An air actuator needs a hard stop at each end of its quarter turn, and this piece on the pinion provides both. The datum is where the pinion's upright axis crosses that of the 80 mm cylinder bore. The pinion offers a square, 22.5 mm across flats with its corners turned to 26 mm, from 20.5 to 35.5 mm up. Its flats stand at 45 degrees to the bore.

Two M8 stop bolts come in from one side, 32 mm up and 16 mm either side of the pinion's axis. Their tips normally stand 14 mm short of the axis, and each can be trimmed for 5 degrees of travel either way. The racks below reach up to 19 mm, and a bush above comes down to 36.3 mm. The piece must turn freely inside the bore. At 8 bar the pinion brings 129 Nm, so a bolt pushes back with 129 / 0.016 = 8 kN. 5,000 a year, in grease.

Everything here is squeezed between the pinion's square and the curve of the bore. The cam is 15.5 mm thick and 48 mm across, and its top is domed to clear the bore by 0.8 mm as it turns.

Two faces, a quarter turn apart and 14 mm from the axis, meet the bolts. Below them a full disc, 6.5 mm thick, passes 1 mm under the bolts and keeps 10 mm of metal round the square's corners. Above it the hub has only 3.6 mm there, and 1.6 mm at the domed top edge. The hole's corners are therefore rounded to 5 mm; sharp ones would leave 1.5 mm in the hub. The square is also set so that a flat, not a corner, lies behind each point of impact.

Investment casting gives the dome and faces directly. The square is broached, and the C45 is hardened and tempered to bear the 8 kN blows.

CAD program (build123d, mm):

```python
"""Stop cam. Z = 0 is its underside, 20.5 mm above the datum. In place it is turned 45 degrees anticlockwise, seen from above, from the way it is drawn here."""

from math import hypot
from build123d import *

BORE = 80
CAM_Z = 20.5
CAM_T = 15.5
CAM_FACE = 14
CAM_R = 24
CAM_HUB_R = 17.5
CAM_DISC = 6.5
CAM_AF = 22.5
CAM_SWEEP, CAM_HOLE, CAM_CORNER = BORE / 2 - 0.8, CAM_AF + 0.1, 5
CAM_TURN = 45  # a flat of the square, not a corner, lies behind each stop face


def level(z, down=False):
    return Plane((0, 0, z), (1, 0, 0), (0, 0, -1 if down else 1))


stock = 0

with BuildPart() as p:
    with BuildSketch(Plane.XZ):  # domed, so that it turns all round in the bore
        Rectangle(CAM_R, CAM_T, align=Align.MIN)
        with Locations((0, -CAM_Z)):
            Circle(CAM_SWEEP, mode=Mode.INTERSECT)
    revolve()
    with BuildSketch(level(CAM_DISC).rotated((0, 0, -CAM_TURN))) as waste:
        Circle(CAM_R + 5)
        Polygon((0, -CAM_FACE), (BORE, -CAM_FACE), (-CAM_FACE, BORE), (-CAM_FACE, 0), align=None, mode=Mode.SUBTRACT)
        Circle(CAM_HUB_R, mode=Mode.SUBTRACT)
        fillet([v for v in waste.vertices() if hypot(v.X, v.Y) < CAM_R], 1)
    extrude(amount=CAM_T, mode=Mode.SUBTRACT)
    with BuildSketch():
        RectangleRounded(CAM_HOLE - 2 * stock, CAM_HOLE - 2 * stock, CAM_CORNER)
    extrude(amount=CAM_T, mode=Mode.SUBTRACT)

result = p.part
```
